- Carries a peristaltic pump head outside an instrument's rear wall, in line with a motor inside. 500 a year.
- Datum: the wall's outer face and the shaft axis.
- Wall: 1.5 mm steel with a 24 mm hole and three 4.5 mm holes at 19 mm radius, at 60, 180 and 290° (clockwise from the right, seen from inside; 90° is down).
- Pump head: back face at 33.5 mm, with a centring ring 44.2 mm across and 1.5 mm long. Two studs clamp it; their nuts leave a 59 mm circle free.
- Shaft: 9.5 mm.
- A loose coupling disc, 18 mm across, reaches to 3 mm outside the wall. It must be free to shift 0.9 mm off axis but not escape outwards when the pump is removed.
- Pump torque 0.5 N m.
- Liquid creeping along the shaft must drain outside the case.

Wall, disc and pump all need to share one axis, so the mount is a single turned piece. 6061 aluminium cuts cleanly and stands splashes.

A 23.6 mm pilot centres it in the wall. Inside the pilot, a 19.8 mm pocket gives the disc its 0.9 mm all round. The web behind has a 16.5 mm hole: wide for the shaft, too small for the disc.

Outside, the body is 50.8 mm across and 33.5 mm long, well inside the studs' nuts. A 44.5 mm bore takes the pump's ring with 0.15 mm of play all round and leaves a 3.15 mm wall for the clamping load.

Three blind M4 threads, 9 mm deep, are screwed from inside. They stop within the web, so no liquid follows them into the case. A 5 mm hole at the bottom of the bore lets creeping liquid out.

CAD program (FreeCAD, mm):

```python
"""Pump mount. z = 0 is the wall's outer face; z points away from the case and y points down."""

import FreeCAD as App
import Part
from FreeCAD import Vector

COVER_DEPTH = 280
DEPTH = COVER_DEPTH - 3.5
PITCH = {2: 0.4, 3: 0.5, 4: 0.7, 6: 1}
EDGE = 0.5
SHAFT_HOLE = 24
DISC = 18
PILOT, PILOT_LONG, SHROUD, SHROUD_DEEP, WEB_HOLE = SHAFT_HOLE - 0.4, 5, DISC + 1.8, 3.5, 16.5
ONE_WAY, SCREW_DEEP = (60, 180, 290), 9  # angles of the screws
PUMP_Y = 336
PUMP_HALF = 26
MOUNT, MOUNT_BORE, MOUNT_FLOOR, MOUNT_LONG, MOUNT_SCREW_R, MOUNT_WEEP = 50.8, 44.5, 14, PUMP_Y - PUMP_HALF - DEPTH, 19, 5


def one_way(radius):
    return [App.Rotation(Vector(0, 0, 1), angle).multVec(Vector(radius, 0, 0)) for angle in ONE_WAY]


MOUNT_SCREWS = one_way(MOUNT_SCREW_R)
MOUNT_WEEP_AT = Vector(0, 0, MOUNT_FLOOR + MOUNT_WEEP / 2 + 0.3)


def stepped(bore, *steps):
    """A round part from (diameter, from, to) along z."""
    cylinders = [Part.makeCylinder(diameter / 2, high - low, Vector(0, 0, low)) for diameter, low, high in steps]
    part = cylinders[0]
    for cylinder in cylinders[1:]:
        part = part.fuse(cylinder)
    if bore:
        bottom = min(low for _, low, _ in steps)
        top = max(high for _, _, high in steps)
        part = part.cut(Part.makeCylinder(bore / 2, top - bottom + 2, Vector(0, 0, bottom - 1)))
    return part.removeSplitter()


def tapped(size, depth):
    """A blind thread, drilled three pitches deeper."""
    return stepped(0, (size, 0, depth), (size - PITCH[size], 0, depth + 3 * PITCH[size]))


def rims(part, radius, z):
    """The round edges of a turned piece with this radius at height z."""
    return [
        edge
        for edge in part.Edges
        if isinstance(edge.Curve, Part.Circle)
        and abs(edge.Curve.Radius - radius) < 0.001
        and abs(edge.Curve.Center.z - z) < 0.001
    ]


def wall_body(diameter, length, screws):
    """Stands in a hole of the rear wall on a pilot, is screwed from inside, and keeps the coupling disc from escaping outwards."""
    body = stepped(WEB_HOLE, (PILOT, -PILOT_LONG, 0), (diameter, 0, length))
    edges = rims(body, diameter / 2, 0) + rims(body, diameter / 2, length) + rims(body, PILOT / 2, -PILOT_LONG)
    body = body.makeChamfer(EDGE, edges)
    body = body.cut(stepped(0, (SHROUD, -PILOT_LONG, SHROUD_DEEP)))
    for screw in screws:
        body = body.cut(tapped(4, SCREW_DEEP).translated(screw))
    return body


mount = wall_body(MOUNT, MOUNT_LONG, MOUNT_SCREWS)
mount = mount.cut(stepped(0, (MOUNT_BORE, MOUNT_FLOOR, MOUNT_LONG)))
mount = mount.makeChamfer(EDGE, rims(mount, MOUNT_BORE / 2, MOUNT_LONG))
# what creeps along the shaft drains here, outside the case
mount = mount.cut(Part.makeCylinder(MOUNT_WEEP / 2, MOUNT, MOUNT_WEEP_AT, Vector(0, 1, 0)))

result = mount
Part.show(result)
```
